The thigh of a walking robot hangs from its hip drive through the case of the knee drive. Design that case. Heights run from the output face, negative to the rear.

- Inside: stator Ø94, −55.5 to −34, windings 2 mm longer at each end; bearing plate and bonded ring gear Ø96, −31.5 to −16; output bearing Ø100, −16 to −6; then an M102 × 1 ring nut.
- Rear: a coupler with a 94 mm bore, its face at −59.5, with ten M3 and five 3 mm dowel holes on a 111 mm circle.
- Front: a thigh plate with a 107.1 mm bore, its face at −13, with eight M4 and four 5 mm dowel holes on a 116 mm circle.
- A controller board behind −61 needs cooling, four M2.5 threads, passages for three motor leads and two thermistor leads, and 2 mm of room under four legs of its outgoing power socket. It reads the rotor's Ø41 encoder ring, which turns in the case's rear and reaches back to −60.1.
- Torque: 220 N m at the coupler, 580 N m at the thigh.
- 300 a year.

Everything inside is round and on one axis, so the case is turned from 7075, then drilled, tapped and anodised. The bores step down from the front, 102, 100, 96 and 94 mm, so motor, gears and output bearing load from one end and the ring nut closes the stack. The wall is 3.5 mm round the bearing and 6.5 mm round the stator.

Two flanges carry the leg: Ø117 × 6 mm at the rear and Ø126 × 6.5 mm in front. Dowels take the torque, not screw friction. At the thigh, 580 N m on a 58 mm radius puts 2.5 kN on each 5 mm dowel, 127 MPa in shear. Dowels share a load only where their holes line up, so at both flanges these are finish-reamed through the screwed pair, which is marked and kept together. A 1.5 mm spigot roughly centres the coupler.

Six 5 mm cross holes at −23 take pins that back up the ring gear's bond. The rear floor is 3 mm thick, enough for the board's M2.5 threads, and draws off its heat.

The model, in FreeCAD:

```python
"""Knee housing."""

import math
import FreeCAD as App
import Part
from FreeCAD import Vector


def circle_points(pcd, count, start=0.0):
    return [polar(pcd / 2, start + 360 * k / count) for k in range(count)]


def polar(radius, angle):
    return radius * math.cos(math.radians(angle)), radius * math.sin(math.radians(angle))


EASY = 0.15
SPLIT = 0.5
LEAD_IN = 0.5
RACE_PLAY = 0.03  # an output bearing's rings are clamped by their faces, and have this play in both seats

race_bottom = -16
plate_bottom = -31.5
floor = -58
back = -61
key = (5, 6, -23, 6)  # cross pins through housing and ring gear: diameter, length, height, count
screw = 2.5  # of cap and board
screw_angles = (22, 158, 230, 310)  # of the board's screws
terminal = (3, 21.7)  # of the stator: diameter, pitch
ring = (34, 41)  # magnet ring of the rotor encoder: bore, outside; its sensor lies under the outer edge

KNEE_WIDER = 2  # the knee's output bearing is so much wider toward the front, where its lock nut takes the room of a pilot: dowels centre the crank
nose = 3 - KNEE_WIDER  # output face above the housing
race_top = -8 + KNEE_WIDER

d = 107
race = (80, 100)  # crossed roller bearing: bore, outside
output_stage = (1, 20, 84)  # module, teeth of the sun, teeth of the ring
stator = (94, 76)  # outside, bore
gear_seat = stator[0] + 2

SPIGOT = 1.5
END_TURNS = 2.5
THERMISTOR = (0.6, 2.4, -65)  # leads of the one in the winding: diameter, pitch, angle
GEAR_RIM = 2.7
XT60_LEGS, LEG_RELIEF = ((15.4, 3.6), (9.4, 6.75)), (5.5, 2)  # pins and tabs behind the socket's mouth and beside it; the hollow under each
COUPLER_FLANGE = (117, 6)
COUPLER_CIRCLE = 111
KNEE_FLANGE, KNEE_FLANGE_CIRCLE = (126, -19.5, -13), 116  # diameter, from, to
COUPLER_SCREWS = circle_points(COUPLER_CIRCLE, 10)
COUPLER_DOWELS = circle_points(COUPLER_CIRCLE, 5, 18)  # 3 mm; the hip's 220 N m shears them with 112 MPa
KNEE_FLANGE_DOWELS = circle_points(KNEE_FLANGE_CIRCLE, 4, 45)  # 5 mm; hip and knee together, 580 N m, with 127 MPa
KNEE_FLANGE_SCREWS = circle_points(KNEE_FLANGE_CIRCLE, 8, 22.5)


def discs(d, centres, start, end):
    """Upright cylinders from one height to another."""
    return [Part.makeCylinder(d / 2, end - start, Vector(x, y, start)) for x, y in centres]


def turn(profile):
    """Revolves a profile of (diameter, z) about the Z axis."""
    points = [Vector(d / 2, 0, z) for d, z in profile]
    face = Part.Face(Part.makePolygon(points + points[:1]))
    return face.revolve(Vector(0, 0, 0), Vector(0, 0, 1), 360)


def board_screws():
    board_d = stator[0] - 1.5
    return [polar(board_d / 2 - 3.5, a) for a in screw_angles]


def terminal_radius():
    return sum(stator) / 4 - 1.5


def phase_points():
    """The stator's three terminals, which pass the housing's back into the board."""
    pitch = terminal[1]
    return [(x, math.sqrt(terminal_radius() ** 2 - x ** 2)) for x in (-pitch, 0, pitch)]


def thermistor_points():
    (_, pitch, angle), r = THERMISTOR, terminal_radius()
    return [polar(r, angle + s * math.degrees(pitch / 2 / r)) for s in (-1, 1)]


def housing_profile():
    seat, thread = race[1] + RACE_PLAY, race[1] + 2
    gears, encoder_room = gear_seat + RACE_PLAY, ring[1] + 5
    front, shoulder, ledge = -nose, back + SPIGOT, floor + END_TURNS
    (rear, thick), (flange, low, high) = COUPLER_FLANGE, KNEE_FLANGE
    return [
        (encoder_room, back), (stator[0] - 0.8, back), (stator[0] - EASY, back + 0.4), (stator[0] - EASY, shoulder),
        (rear - 1, shoulder), (rear, shoulder + LEAD_IN), (rear, shoulder + thick), (d, shoulder + thick),
        (d, low), (flange, low), (flange, high - LEAD_IN), (flange - 1, high), (d, high),
        (d, front - LEAD_IN), (d - 1, front), (thread + 0.6, front), (thread, front - 0.3), (thread, race_top), (seat, race_top - 1),
        (seat, race_bottom), (gears + 0.6, race_bottom), (gears, race_bottom - 0.3), (gears, plate_bottom),
        (stator[0], plate_bottom), (stator[0], ledge), (stator[0] - 2, ledge), (stator[0] - 2, floor), (encoder_room, floor),
    ]


def socket_legs():
    """Where the legs of the outgoing power socket come through the board; the inlet's lie over the encoders' room."""
    mouth = -26
    return [(mouth - behind, s * aside) for behind, aside in XT60_LEGS for s in (1, -1)]


def cross_pins():
    """The pins that key the ring gear, each from its inner end outward."""
    module, _, teeth = output_stage
    start = module * (teeth / 2 + 1.25 + GEAR_RIM)
    angles = [180 + 360 * k / key[3] for k in range(key[3])]
    return [Part.makeCylinder(key[0] / 2, 20, Vector(*polar(start, a), key[2]), Vector(*polar(1, a), 0)) for a in angles]


coupler_top = back + SPIGOT + COUPLER_FLANGE[1]

holes = cross_pins()
holes += discs(terminal[0] + 1.6, phase_points(), back, floor)
holes += discs(THERMISTOR[0] + 1, thermistor_points(), back, floor)
holes += discs(LEG_RELIEF[0], socket_legs(), back, back + LEG_RELIEF[1])
holes += discs(screw, board_screws(), back - SPLIT, floor)
holes += discs(3, COUPLER_DOWELS, back, coupler_top)
holes += discs(5, KNEE_FLANGE_DOWELS, *KNEE_FLANGE[1:])
holes += discs(3, COUPLER_SCREWS, back + SPIGOT - SPLIT, coupler_top)
holes += discs(4, KNEE_FLANGE_SCREWS, KNEE_FLANGE[1], KNEE_FLANGE[2] + SPLIT)

result = turn(housing_profile()).cut(holes)
Part.show(result)
```
